- Rotating member of a spring-applied brake that holds a motor shaft at standstill.
- Datum: the fixed steel plate's rubbing face, z = 0. That plate has a 24 mm bore.
- A steel pressure plate with a 17 mm bore clamps the disc from z = 4 with 130 N, and backs off by 0.15 mm to release.
- The thickness over the rubbing faces sets that release gap, whose whole tolerance is ±0.03 mm.
- Hub: splined 6 x 13 x 16, teeth 3.46 mm wide, from z = -2.3 to 5.7. The disc slides on it.
- Six fixed posts, 4.97 mm across, stand on a 21.5 mm radius.
- Must hold 1.2 N m, and can see 1.5. When released it turns at 1,000 rpm.
- Up to about 90 °C, dry. Emergency stops are rare.
- Quantity: 6,000 a year.

With 130 N fixed, torque comes from friction and radius. The rubbing bands lie as far out as the posts allow, from 30 to 37.4 mm across, 0.3 mm clear of them. Two faces at a mean radius of 16.85 mm and a friction of 0.35 hold 2 x 0.35 x 130 x 0.01685 = 1.5 N m. Bands that ran in to the two plates' bores would average 13.6 and 15.4 mm and hold only 1.3.

The disc is a single hot pressing of fibre-filled phenolic. Linings bonded to a steel core would add two glue lines to a thickness that sets the gap. Both bands stand 0.4 mm proud of the web, so only they need skimming to 4 mm.

The spline is broached to slots of 3.54 mm, with 0.4 mm lead-ins on both sides. At 1.5 N m, six teeth carry about 10 MPa on their flanks, so the compound can drive the hub without a metal insert.

CAD program (FreeCAD, mm):

```python
"""Friction disc."""

import math

import FreeCAD as App
import Part
from FreeCAD import Vector

DISC_D, DISC_T, BAND_BORE, DISC_WEB_T = 37.4, 4, 30, 3.2
SPLINES, SPLINE_ROOT, SPLINE_D, SPLINE_W = 6, 13, 16, 3.5  # ISO 14, 6 x 13 x 16
SPLINE_PLAY, SPLINE_RADIAL_PLAY, SPLINE_LEAD_IN = 0.04, 0.1, 0.4


def section(points):
    """A half section (radius, z), to be revolved about Z."""
    corners = [Vector(r, 0, z) for r, z in points]
    return Part.Face(Part.makePolygon(corners + corners[:1]))


def polar(radius, angle):
    return Vector(radius * math.cos(angle), radius * math.sin(angle), 0)


def spline_outline(play=0, radial=0):
    root, tip = SPLINE_ROOT / 2 + radial, SPLINE_D / 2 + radial
    half_width = (SPLINE_W + play) / 2
    at_root, at_tip = math.asin(half_width / root), math.asin(half_width / tip)
    pitch = 2 * math.pi / SPLINES
    edges = []
    for i in range(SPLINES):
        a = math.pi / 2 + i * pitch
        start, end = polar(root, a - at_root), polar(root, a + at_root)
        tip_start, tip_end = polar(tip, a - at_tip), polar(tip, a + at_tip)
        following = polar(root, a + pitch - at_root)
        edges += [
            Part.LineSegment(start, tip_start).toShape(),
            Part.Arc(tip_start, polar(tip, a), tip_end).toShape(),
            Part.LineSegment(tip_end, end).toShape(),
            Part.Arc(end, polar(root, a + pitch / 2), following).toShape(),
        ]
    return Part.Wire(edges)


skim = 0
broach = 0

web, band, rim = (DISC_T - DISC_WEB_T) / 2, BAND_BORE / 2, DISC_D / 2
lean = skim / web
part = section([(0, web), (band - 1, web), (band + lean, -skim), (rim, -skim), (rim, DISC_T + skim), (band + lean, DISC_T + skim), (band - 1, DISC_T - web), (0, DISC_T - web)]).revolve(Vector(0, 0, 0), Vector(0, 0, 1), 360)
bore = spline_outline(SPLINE_PLAY - 2 * broach, SPLINE_RADIAL_PLAY - broach)
part = part.cut(Part.Face(bore).extrude(Vector(0, 0, DISC_T)))
# Lead-ins of the spline
for face, way in ((web, 1), (DISC_T - web, -1)):
    profiles = [
        spline_outline(SPLINE_PLAY + 2 * out, SPLINE_RADIAL_PLAY + out).translated(Vector(0, 0, face + way * (SPLINE_LEAD_IN - out)))
        for out in (-broach, SPLINE_LEAD_IN)
    ]
    part = part.cut(Part.makeLoft(profiles, True))

result = part
Part.show(result)
```
